- Joins two earth conductors of up to 70 mm² in an insulated enclosure, and carries fault current between them for a moment.
- Datum: the bar's centre; x across, y along; mm.
- It slides endways through a tunnel in a plastic support, 20.6 wide and 3.5 high, and rests on seats from y ±26 to ±46. Two 4.8 tapping screws hold it at y ±33.
- Cable clamps at y ±54.5: each has a steel strap above, 27 in x by 16.5 in y, a nut plate below, and two M5 screws at x ±8.75 that pass the bar. The cable lies along y between strap and bar, and the bar must back it over the strap's whole 16.5.
- Damp air is possible; the contact faces must stay good for decades.
- Yearly need: 20,000.

Copper carries the most current in the tunnel's small section, so the bar is 20 x 3 mm ETP copper, 60 mm² where it is whole. It is pierced and blanked in a press, then tin plated to keep the contact faces sound.

The clamp screws stand at x ±8.75. Holes 5.5 mm wide there would reach x 11.5, past the bar's edge at 10. They become notches open to the sides, which leave 12 mm of width, or 36 mm². That is the weakest section. It is only 5.5 mm long and lies between the clamp's steel parts; a short-circuit test must confirm it.

The bar runs 8.5 mm beyond each clamp's centre, 126 mm in all, so the strap's 8.25 mm half width is fully supported.

Two 5.3 mm holes at y ±33 take the fixing screws. Two further holes of 6.2 mm stand at y ±43.

The model, in CadQuery:

```python
"""Earth bar."""

import cadquery as cq

BAR_W = 20
BAR_T = 3
BAR_HOLE = 5.3
SPARE_HOLE = 6.2
PE_CLAMP = 54.5
PE_SCREW = 33
PE_SPARE = 43
BAR_END = 8.5
CLAMP_PITCH, CLAMP_HOLE = 17.5, 5.5  # two M5 screws at 2 Nm; a clamp opens 11 or more, for stranded conductors to 70 mm2

result = (
    cq.Workplane("XY")
    .rect(BAR_W, 2 * (PE_CLAMP + BAR_END))
    .extrude(BAR_T)
    .pushPoints([(0, -PE_SCREW), (0, PE_SCREW)])
    .circle(BAR_HOLE / 2)
    .cutThruAll()
    .pushPoints([(0, -PE_SPARE), (0, PE_SPARE)])
    .circle(SPARE_HOLE / 2)
    .cutThruAll()
    .rarray(2 * CLAMP_PITCH, 2 * PE_CLAMP, 2, 2)
    .slot2D(CLAMP_PITCH + CLAMP_HOLE, CLAMP_HOLE)
    .cutThruAll()
)
```
